One of two upright conductors in a panelboard, this bar takes current from a cross bar at its top and feeds ten branch straps. Take x from the board's middle, z from the bar's lower end, depth forward from its supports' seats.

- Supports: M5 screws at x -28, z 20.3, 180.5 and 340.7.
- Straps: M5 screws at x -14, from z 11.4 upward at 35.6 mm pitch. Nothing can be held behind the bar.
- Supply: a level bar 25 mm wide, front face at depth 26.5, with an M10 stud at x -22, z 462.5.
- The other line's upright bar begins at x +9.5. Its level bar, 25 mm wide, passes behind at z 420.5, front face at depth 0. Keep 19 mm of air to both.
- 225 A continuously, at 2.5 A/mm² or less.
- A fault pushes the bar sideways with 0.47 N/mm.
- 400 a year.

A straight bar on these supports would touch the other line's level bar, so this one has to step over it. It is flat copper, 25 x 5 mm, cut, cranked, drilled, tapped and tinned.

- **Crank.** At 45° the bar steps forward 26.5 mm between z 368.5 and 395, below the crossing. This leaves 26.5 mm of air there, and brings the top flat onto the supply bar.
- **Section.** 225 A / 125 mm² = 1.8 A/mm². Beside the top support's 5.5 mm hole it is 225 / 97.5 = 2.3.
- **Holes.** The strap holes are tapped M5 in the bar itself, since no nut can be held behind. They lie 8 mm to one side of the bar's middle, the support holes 6 mm to the other, and no two share a cross-section.
- **Fault.** Over 160 mm between supports, 0.47 N/mm gives 1.5 N m. On 307 mm³ at a strap hole that is 5 MPa.

The model, in CadQuery:

```python
"""Busbar A, lying on its back.

x runs to the right from the bar's own middle, which is at the brief's x -22; y is the brief's z, up from the
lower end; z is the brief's depth. Heights in the constants count from the board's underside, 121.5 below the bar.
"""

import math

import cadquery as cq

CLEAR = {4: 4.5, 5: 5.5, 6: 6.6, 8: 9, 10: 11}  # clearance holes by thread
COLUMN_Z = 302
BRANCHES = 10
POLE = 17.8
BAR_WIDTH, BAR_THICK = 25, 5
LAP_STUD = 10
BUS_X, BUS_FOOT_Z = 22, 121.5
CRANK = 26.5  # line A steps forward by this to cross line B
CROSS_A_Z = 584
BUS_CRANK_Z = 490
STRAP_SCREW_X = 14
SUPPORT_ZS = [COLUMN_Z + k * (BRANCHES - 1) * POLE for k in (-1, 0, 1)]
BOSS_X = 28
SIDES = (-1, 1)
BAR_SCREWS = [(i * BOSS_X, z) for z in SUPPORT_ZS for i in SIDES]
BRANCH_ZS = [COLUMN_Z + (2 * k + 1 - BRANCHES) * POLE for k in range(BRANCHES)]
STRAP_SCREWS = [(i * STRAP_SCREW_X, z + i * POLE / 2) for z in BRANCH_ZS for i in SIDES]  # line A left, line B right

side = -1
lap_z = CROSS_A_Z
top = lap_z + BAR_WIDTH / 2 - BUS_FOOT_Z
knee = BUS_CRANK_Z - BUS_FOOT_Z
mitre = BAR_THICK / 2 * math.tan(math.radians(22.5))  # the crank is folded at 45 degrees

# Corners of the two folds, as (y, z)
inner = [(knee - mitre, BAR_THICK), (knee + CRANK + mitre, CRANK)]
outer = [(knee + mitre, 0), (knee + CRANK - mitre, CRANK + BAR_THICK)]

bar = (
    cq.Workplane("YZ")
    .polyline([
        (0, 0), outer[0], inner[1], (top, CRANK),
        (top, CRANK + BAR_THICK), outer[1], inner[0], (0, BAR_THICK),
    ])
    .close()
    .extrude(BAR_WIDTH / 2, both=True)
)
for corners, radius in ((inner, BAR_THICK), (outer, 2 * BAR_THICK)):
    first, second = [cq.selectors.NearestToPointSelector((0, y, z)) for y, z in corners]
    bar = bar.edges(first + second).fillet(radius)

for d, places in ((5, STRAP_SCREWS), (CLEAR[5], BAR_SCREWS), (CLEAR[LAP_STUD], [(side * BUS_X, lap_z)])):
    holes = (
        cq.Workplane("XY")
        .pushPoints([(x - side * BUS_X, z - BUS_FOOT_Z) for x, z in places if x * side > 0])
        .circle(d / 2)
        .extrude(CRANK + 2 * BAR_THICK, both=True)
    )
    bar = bar.cut(holes)

result = bar
```
